A robot's round base has a lamp on each side of its front, and this lens closes the lamp flush with the 235 mm outer radius, one design for both sides, 2,000 a year. Its opening, centred 113 mm from the base's middle plane as seen from the front, is 62.4 mm wide and 22.4 mm high, with a lower step at each end that brings it to 78.4 mm wide and 12.4 mm high; behind it lies a 2.5 mm wide bonding ledge at 233 mm radius, and a board with nine LEDs stands about 16 mm further in. The lamp should look like an even grid of small cells and not like nine points, and it gets knocked by shoes and luggage.

Knocks rule out brittle plastics, so I mould it in diffusing polycarbonate, 2 mm thick, to fill the space between ledge and outer surface. The outline keeps 0.2 mm of play all round.

The diffusing resin spreads the nine points, and shallow grooves make the grid: nine upright ones every 2.1°, or 8.6 mm, and three level ones 5.5 mm apart. They are cut with a 2 mm radius and only 0.3 mm deep, so 1.7 mm of wall remains.

The mould opens straight forward although the lens lies well round the side. At the outermost groove, 37° from the front, the steepest groove wall adds 32°, which still leaves about 20° of draft. The piece is symmetrical top to bottom, so turned over it fits the other side.

CAD program (OpenSCAD, mm):

```openscad
// Lamp lens. Fluted into columns and rows of cells; its origin lies on the robot's axis at the lamp's height, and turned over it serves the other side.

$fn = 96;
eps = 0.01;

BASE_R = 235;
BAND_T = 2;
LAMP_X = 113;
LAMP_W = 78;
LAMP_H = 22;
LAMP_END_W = 8;
LAMP_END_H = 12;
LAMP_CORNER = 3.5;
LAMP_ANGLE = 29;
LAMP_COLUMNS = 10;
LAMP_COLUMN_STEP = 2.1;
LAMP_ROWS = 4;
FLUTE_R = 2;
FLUTE_DEPTH = 0.3;

BAND_ANGLE = 30;  // the arc of band that the lens is cut from
BAND_FN = 720;

reach = BASE_R + FLUTE_R - FLUTE_DEPTH;

// A place in plan, so many degrees from the front toward the left.
function around(radius, angle) = [radius * sin(angle), -radius * cos(angle)];

// The angle of the flute after column k.
function flute_angle(k) = LAMP_ANGLE + (k - LAMP_COLUMNS / 2) * LAMP_COLUMN_STEP;

// Turns an XY profile about the axis, between two angles from the front.
module sweep(from, to) {
    rotate([0, 0, from - 90])
        rotate_extrude(angle = to - from, $fn = BAND_FN)
            children();
}

module rounded_rectangle(width, height, r) {
    offset(r = r)
        square([width - 2 * r, height - 2 * r], center = true);
}

// A lamp's outline: its first and last column are lower than the rest.
module lamp_prism(x, z) {
    translate([x, 0, z])
        rotate([90, 0, 0])
            linear_extrude(250) {
                rounded_rectangle(LAMP_W, LAMP_END_H, LAMP_CORNER);
                rounded_rectangle(LAMP_W - 2 * LAMP_END_W, LAMP_H, LAMP_CORNER);
            }
}

module band() {
    sweep(LAMP_ANGLE - BAND_ANGLE / 2, LAMP_ANGLE + BAND_ANGLE / 2)
        translate([BASE_R - BAND_T, -20])
            square([BAND_T, 40]);
}

// Upright flutes between the columns.
module column_flutes() {
    for (k = [1 : LAMP_COLUMNS - 1])
        translate(around(reach, flute_angle(k)))
            cylinder(r = FLUTE_R, h = LAMP_H + 2 * eps, center = true);
}

// Level flutes between the rows: they cross the first column and end in the middle of its upright flute.
module row_flutes() {
    sweep(LAMP_ANGLE - BAND_ANGLE / 2, flute_angle(1))
        for (k = [1 : LAMP_ROWS - 1])
            translate([reach, (k / LAMP_ROWS - 0.5) * LAMP_H])
                circle(FLUTE_R, $fn = 96);
}

difference() {
    intersection() {
        band();
        lamp_prism(LAMP_X, 0);
    }
    column_flutes();
    row_flutes();
}
```
